In an indexing table, a fixed column holds the turning plate down through a flat cage of needles. We need the part between the column's shoulder and these needles; it also sets how tightly the plate is held. Heights are above the machine bed.
- Column: 120 mm across below the shoulder, which lies at 169.5 and is flat out to 157 mm. The corner has a 0.5 mm radius.
- Needles: 11.8 mm long on a 139 mm circle, in a cage 155 mm across. Their upper side is at 167 and they roll directly on this part.
- The plate's recess round it is 164 mm wide, and oil must pass outward through it.
- The stack of bearings must be squeezed by 0.01 mm, though the gap differs from table to table.
- Tilting the plate with 2,250 N m pushes up with 17 kN at most.
- Quantity: 400 a year.

A squeeze of 0.01 mm is far finer than the summed tolerances of housing, plate, column and bearings. So one simple part takes up the difference: a flat ring, ground to each table's measured gap plus 0.01 mm. Its nominal thickness is 2.51 mm.

One face is a needle track, so the ring is 100Cr6, turned from tube and through hardened. Hardness right through also means that grinding to size can't cut through a hard skin.

The bore is 120.2 mm, an easy slide on the column. The outside is 157 mm, as far as the shoulder backs it up, and leaves 3.5 mm all round for oil. The needles sweep from 127.2 to 150.8 mm, well inside the flat face.

Both edges of the bore have 0.8 mm chamfers. They clear the column's corner radius, so the ring can go in either way up.

The part in CadQuery (millimetres):

```python
"""Preload spacer."""

import cadquery as cq

LOOSE = 0.2
PRELOAD = 0.01
BREAK = 0.3
RADIAL_CAGE = (120, 127, 24)
TOP_CAGE = (120, 155, 4, 11.8, 139)
TOP_RACE_Z = 163
COLUMN_SHOULDER_Z = 169.5
PRELOAD_SPACER_D = 157
SPACER_Z, SPACER_CHAMFER = (TOP_RACE_Z + TOP_CAGE[2], COLUMN_SHOULDER_Z + PRELOAD), 0.8  # either way up, the chamfer clears the column's fillet

# top race of the upper needles, ground to each table's measured gap and the preload, about 6 kN
spacer = (
    cq.Workplane("XY", origin=(0, 0, SPACER_Z[0]))
    .circle(PRELOAD_SPACER_D / 2)
    .circle((RADIAL_CAGE[0] + LOOSE) / 2)
    .extrude(SPACER_Z[1] - SPACER_Z[0])
)
spacer = spacer.edges("%CIRCLE").edges(cq.selectors.RadiusNthSelector(0)).chamfer(SPACER_CHAMFER)
spacer = spacer.edges("%CIRCLE").edges(cq.selectors.RadiusNthSelector(-1)).chamfer(BREAK)

result = spacer
```
